Each boot of a toy robot has an opening below, through which its wheels reach the floor. We need the plate that closes the rest. It goes onto the gearbox first, without tools, and the boot's halves then close round it.

Measure from the floor under the drive axle, at the foot's middle. The boot's opening is 40 mm wide, from 14.5 mm behind to 56 mm ahead. The boot's floor is 4.3 mm high on its upper side at the middle and rises to 4.7 mm at the opening's sides, with ribs above it from 6.1 mm.

Wheels are 6 mm wide, 14 mm to each side. The driven pair is 26 mm across, with the gearbox dipping between them; the idle pair, 43 mm ahead, is 22 mm across. The gearbox has an arm resting 4.35 mm up, with a ledge 12.4 mm wide whose top is 14.5 mm up. A notch 8 mm long in each side of the ledge, 31 mm ahead, narrows it to 10 mm.

The plate carries little more than the gearbox's own weight when the toy is lifted. 200,000 a year.

Snap hooks suit a plate that is fitted once and then trapped. Two of them, 8 mm wide at the root and 7.7 mm at the ledge, rise in the notches of the gearbox's ledge and catch it by 0.9 mm. Each bends over about 10 mm of length and is 1.27 mm thick at its root, where the mould's window takes 0.53 mm off 1.8 mm, so the strain is at most 1.5 x 1.27 x 0.9 / 10.25² = 1.6%. ABS takes that once.

The plate is 1.2 mm thick and lies from 3.1 to 4.3 mm above the floor, level with the top of the boot's own floor at the middle. Along both sides a lip stands up and reaches 1.6 mm past the opening's edge. It lies between the boot's floor and its ribs, so the plate can't drop out once the boot is closed.

One opening takes the driven wheels and the gearbox between them; two smaller ones take the idle wheels. Each leaves 0.8 mm beside a wheel and about 1 mm at its ends.

It is injection moulded. Small windows under the hooks let the mould's steel come up to form their barbs, without slides.

CAD program (FreeCAD, mm):

```python
"""Sole."""

import math
import FreeCAD as App
import Part
from FreeCAD import Vector

X, Y = Vector(1, 0, 0), Vector(0, 1, 0)
LEFT, RIGHT = 1, -1
SIDES = (LEFT, RIGHT)
DRAFT = 1.0
SOLE = (-30, 40.5, 20)  # from y, to y, half width
SOLE_FLOOR = (3.1, 4.3)
SOLE_LIP = (4.8, 6)
SOLE_HOOK = (-5, 8, 1.2, 0.9)  # two hooks snap over the gearbox's ledges: y, width, thickness, barb
TYRE_D = 26
WHEEL_WIDTH = 6
WHEEL_X = 14
DRIVE_Y, IDLE_Y = 26, -17
GEARBOX_LEDGE = (1.5, 5)  # along the arm that carries the idle axle: its top, and its half width at the hooks


def spot(axis, u, v, h):
    """A point at h along an axis; u and v are the other two coordinates, in the order x, y, z."""
    return Vector(h, u, v) if axis == X else Vector(u, h, v)


def prism(points, axis, start, end):
    """An outline drawn out along an axis."""
    corners = [spot(axis, u, v, start) for u, v in points]
    return Part.Face(Part.makePolygon(corners + corners[:1])).extrude(axis * (end - start))


def flipped(points, side):
    return [(side * u, v) for u, v in points]


def rounded_plate(x, y, length, width, r):
    """A plate as thick as the sole's floor, centred on x, y, with round corners."""
    bottom, floor = SOLE_FLOOR
    box = Part.makeBox(length, width, floor - bottom, Vector(x - length / 2, y - width / 2, bottom))
    return box.makeFillet(r, [e for e in box.Edges if e.BoundBox.ZLength > (floor - bottom) / 2])


def hook_windows():
    """The steel that forms the sole's barbs comes up through these."""
    (y, width, _, _), x = SOLE_HOOK, GEARBOX_LEDGE[1] + 0.1
    # inward, outward, past the hook's ends, z
    a0, b0, c0, z0 = 2.2, 0.65, 0.85, SOLE_FLOOR[0] - 1
    a1, b1, c1, z1 = 1.5, 0, 0.15, TYRE_D / 2 + GEARBOX_LEDGE[0] + 0.05
    front = ((x - a0, z0), (x + b0, z0), (x + b1, z1), (x - a1, z1))
    half0, half1 = width / 2 + c0, width / 2 + c1
    flank = ((y - half0, z0), (y + half0, z0), (y + half1, z1), (y - half1, z1))
    return [prism(flipped(front, s), Y, y - width, y + width).common(prism(flank, X, -10, 10)) for s in SIDES]


def make_sole():
    """It snaps onto the gearbox, and the boot's halves close on its lips. x = 0 is the foot's middle and z = 0 the floor; the drive axle lies at y = 26, and ahead is -y"""
    (y0, y1, wide), (bottom, floor), (lip, top), (y, width, thick, barb) = SOLE, SOLE_FLOOR, SOLE_LIP, SOLE_HOOK
    x, catch = GEARBOX_LEDGE[1] + 0.1, TYRE_D / 2 + GEARBOX_LEDGE[0] + 0.05
    hook = ((x, floor), (x + thick + 0.6, floor), (x + thick - 0.2, catch + 2.7), (x + 0.4, catch + 2.7), (x - 0.1 - barb, catch + 0.4), (x - 0.1 - barb, catch), (x, catch))
    edge = ((wide - 1.8, floor), (wide - 0.15, floor), (wide - 0.15, lip), (wide + 1.6, lip), (wide + 1.6, top), (wide - 1.8, top))

    sole = rounded_plate(0, (y0 + y1) / 2, 2 * wide - 0.3, y1 - y0 - 0.3, 6)
    sole = sole.cut(rounded_plate(0, DRIVE_Y, 2 * WHEEL_X + WHEEL_WIDTH + 1.6, 21.4, 0.8))
    for s in SIDES:
        sole = sole.cut(rounded_plate(s * WHEEL_X, IDLE_Y, WHEEL_WIDTH + 1.6, 19.4, 0.8))

    lips = [prism(flipped(edge, s), Y, y0 + 5.5, y1 - 10) for s in SIDES]

    # the hooks' ends narrow upward by the draft
    end = catch + 3
    slope = (end - floor) * math.tan(math.radians(DRAFT))
    flank = ((y - width / 2, floor), (y + width / 2, floor), (y + width / 2 - slope, end), (y - width / 2 + slope, end))
    hooks = [prism(flipped(hook, s), Y, y - width, y + width).common(prism(flank, X, -10, 10)) for s in SIDES]

    sole = sole.multiFuse(lips + hooks).removeSplitter()
    for window in hook_windows():
        sole = sole.cut(window)
    return sole.removeSplitter()


result = make_sole()
Part.show(result)
```
